A transformer's laminated core must be earthed at exactly one point, to the steel clamp beside its upper yoke, so that it can't charge up and no current can circulate through a second earth. The clamp's top is level with the yoke's and has an M6 thread; 104 mm from that thread, across the yoke, is the side of the widest packet of sheets, and the next packet lies against it with its top 15 mm lower. The connection works in oil at up to 100 °C, carries only a small charging current, and may part the packets by less than 1 mm; one is needed for each of 40 transformers a year.

The earth has to grip the core without opening it, so I use a copper strip only 0.5 mm thick, pushed in between two packets. The yoke's own clamping then holds it, and no sheet needs a hole or a weld, which would short the sheets together.

From the bolt the strip runs level across to the widest packet and turns down 45 mm beside it. The first 15 mm stand free above the lower packet, so 30 mm are gripped on both faces. At 25 mm wide that makes 30 x 25 = 750 mm² of contact on each side.

Beside its 6.6 mm bolt hole, (25 - 6.6) x 0.5 = 9.2 mm² of copper remain, ample for a charging current. The thin strip also gives if core and clamp shift slightly.

It is laser-cut, bent once at 1 mm radius and left bare, as the oil keeps its contact faces clean.

The model, in OpenSCAD:

```openscad
// Core strap. From a bolt in the upper clamp, at the origin, down between two packets of the yoke.

$fn = 96;

eps = 0.01;
CLEAR_6 = 6.6;
CORE_STEPS = [[200, 64], [170, 122], [130, 164], [80, 194]];  // strip width and stack, inside a circle of 210
CORE_T = CORE_STEPS[len(CORE_STEPS) - 1][1];
STRAP_W = 25;
STRAP_T = 0.5;
STRAP_DEPTH = 45;  // the core's one earth
STRAP_R = 1;  // inside radius of the bend
STRAP_END = 15;  // from the bolt to the strap's end
CLAMP_BOARD_T = 3;
CLAMP_Y = CORE_T / 2 + CLAMP_BOARD_T;
CLAMP_HOLE = 36;

y = CLAMP_Y + CLAMP_HOLE - CORE_STEPS[0][1] / 2 - STRAP_T;

// Points of a quarter circle about c, from angle a to angle b
function arc(c, r, a, b, n = $fn / 4) =
    [for (i = [0 : n]) let (w = a + (b - a) * i / n) c + r * [cos(w), sin(w)]];

// The section of the bent sheet, along y and z
module strip() {
    c = [y - STRAP_R, -STRAP_R];
    polygon(concat(
        [[-STRAP_END, 0]],
        arc(c, STRAP_R, 90, 0),
        [[y, -STRAP_DEPTH], [y + STRAP_T, -STRAP_DEPTH]],
        arc(c, STRAP_R + STRAP_T, 0, 90),
        [[-STRAP_END, STRAP_T]]
    ));
}

difference() {
    rotate([90, 0, 90])
        linear_extrude(STRAP_W, center = true)
            strip();
    translate([0, 0, -eps])
        cylinder(d = CLEAR_6, h = STRAP_T + 2 * eps);
}
```
